Four vanes in a spinning rotor need a wall to run on, and this part is that wall. Datum: the rotor's axis, at the rear plate; angles run in the direction of rotation.

It slides into a 35 mm aluminium bore between two end plates 42 mm apart. The rotor is 24 mm across and should nearly touch the wall at 150 degrees. The vanes are 7.5 mm deep; at least half of each must stay in its slot. The motor must sweep 10 cm³ a turn or more.

Air at 6.2 bar, up to 8, enters through a 4 mm hole in the rear plate at radius 13 mm, 180 degrees, and should be cut off by about 215 degrees. Exhaust leaves through a window in the housing at 90 degrees, 29 to 36 mm up. A 2.5 mm spring pin, pressed into each end plate and up to 2.9 mm across where it stands free, enters each end at radius 14.7 mm, 150 degrees: 5 mm at the rear, 11 mm at the front.

Speed 19,500 rpm, oily air. 20,000 a year.

The vanes rub at about 28 m/s, so the wall has to be hard and smooth: 42CrMo4, turned, bored off centre, hardened, then ground in the bore, on the outside and on both ends. Hardening can warp so uneven a ring by more than the 0.03 mm of play that it has in the housing.

A 27.5 mm bore set 1.68 mm off the axis leaves 0.07 mm at 150 degrees. Opposite, the vanes stand out 3.4 mm, less than half their depth. The largest chamber is about 69.5 mm², so four of them over 42 mm sweep 11.7 cm³, or 10.7 less the vanes. The thinnest full wall is 2.05 mm; at 8 bar it sees only about 5 MPa.

Air enters by a curved pocket 5 mm wide and 10 mm deep, which with its round ends opens the wall from about 169 to 216 degrees. Exhaust leaves by three 3 mm slots centred on 65 degrees. The 9 mm webs between them carry the vanes across. A flat outside joins the slots and leads the air to the window.

Both pin holes sit where the wall is thickest. At 2.9 mm they would leave the largest pin no play, and the motor might bind as it goes together. So they are 3.1 mm, which gives that pin 0.2 mm of play and still leaves about 1.1 mm of wall to the bore.

The model, in CadQuery:

```python
"""Cylinder."""

from math import cos, radians, sin
import cadquery as cq

STACK_PLAY = 0.03
MOTOR_D = 35
FEED_R = 13
BORE_D = 27.5
ECCENTRIC = 1.68
MOTOR_L = 42
PLATE_T = 10
SEAL_ANGLE = 150
FEED_ANGLE = 180
CUT_OFF_ANGLE = 205
EXHAUST_ANGLE = 65
POCKET_W = 5
POCKET_DEPTH = 10
PORTS, PORT_W, PORT_PITCH, PORT_FLOOR, CHANNEL_FLOOR = 3, 3, 12, 8.5, 15.3
DOWEL_HOLE_D = 3.1  # clears the free end of a spring pin, 2.9 at most
DOWEL_L = 20
DOWEL_R = 14.7
DOWEL_ANGLE = 150
DOWEL_OUT = 5


def polar(r, angle):
    return r * cos(radians(angle)), r * sin(radians(angle))


BORE_CENTRE = polar(-ECCENTRIC, SEAL_ANGLE)
DOWEL_AT = polar(DOWEL_R, DOWEL_ANGLE)
STACK_R, STACK_CHAMFER = (MOTOR_D - STACK_PLAY) / 2, 0.4
FRONT_DOWEL_Z = MOTOR_L + PLATE_T - 1 - DOWEL_L  # a second pin ties the front plate to the cylinder, so that the motor can be turned to its place
REAR_DOWEL_DEPTH, FRONT_DOWEL_DEPTH = DOWEL_L - DOWEL_OUT - PLATE_T + 1, MOTOR_L - FRONT_DOWEL_Z + 1

cylinder = cq.Workplane("XY").circle(STACK_R).extrude(MOTOR_L).faces("<Z").edges().chamfer(STACK_CHAMFER)

bore = cq.Workplane("XY").moveTo(*BORE_CENTRE).circle(BORE_D / 2).extrude(MOTOR_L)
rear_dowel = cq.Workplane("XY").moveTo(*DOWEL_AT).circle(DOWEL_HOLE_D / 2).extrude(REAR_DOWEL_DEPTH)
front_dowel = (
    cq.Workplane("XY", origin=(0, 0, MOTOR_L))
    .moveTo(*DOWEL_AT)
    .circle(DOWEL_HOLE_D / 2)
    .extrude(-FRONT_DOWEL_DEPTH)
)
cylinder = cylinder.cut(bore).cut(rear_dowel).cut(front_dowel)

# inlet pocket
POCKET_IN, POCKET_OUT = FEED_R - POCKET_W / 2, FEED_R + POCKET_W / 2
POCKET_MID = (FEED_ANGLE + CUT_OFF_ANGLE) / 2
pocket = (
    cq.Workplane("XY")
    .moveTo(*polar(POCKET_OUT, FEED_ANGLE))
    .threePointArc(polar(POCKET_OUT, POCKET_MID), polar(POCKET_OUT, CUT_OFF_ANGLE))
    .tangentArcPoint(polar(POCKET_IN, CUT_OFF_ANGLE), relative=False)
    .threePointArc(polar(POCKET_IN, POCKET_MID), polar(POCKET_IN, FEED_ANGLE))
    .tangentArcPoint(polar(POCKET_OUT, FEED_ANGLE), relative=False)
    .close()
    .extrude(POCKET_DEPTH)
)
cylinder = cylinder.cut(pocket)

exhaust = cq.Plane(
    origin=(0, 0, MOTOR_L / 2),
    xDir=(*polar(1, EXHAUST_ANGLE + 90), 0),
    normal=(*polar(1, EXHAUST_ANGLE), 0),
)
# exhaust ports
ports = (
    cq.Workplane(exhaust)
    .workplane(offset=PORT_FLOOR)
    .rarray(1, PORT_PITCH, 1, PORTS)
    .rect(MOTOR_D, PORT_W)
    .extrude(STACK_R)
)
# and the flat that joins them
channel = (
    cq.Workplane(exhaust)
    .workplane(offset=CHANNEL_FLOOR)
    .rect(MOTOR_D, (PORTS - 1) * PORT_PITCH)
    .extrude(STACK_R)
)

result = cylinder.cut(ports).cut(channel)
```
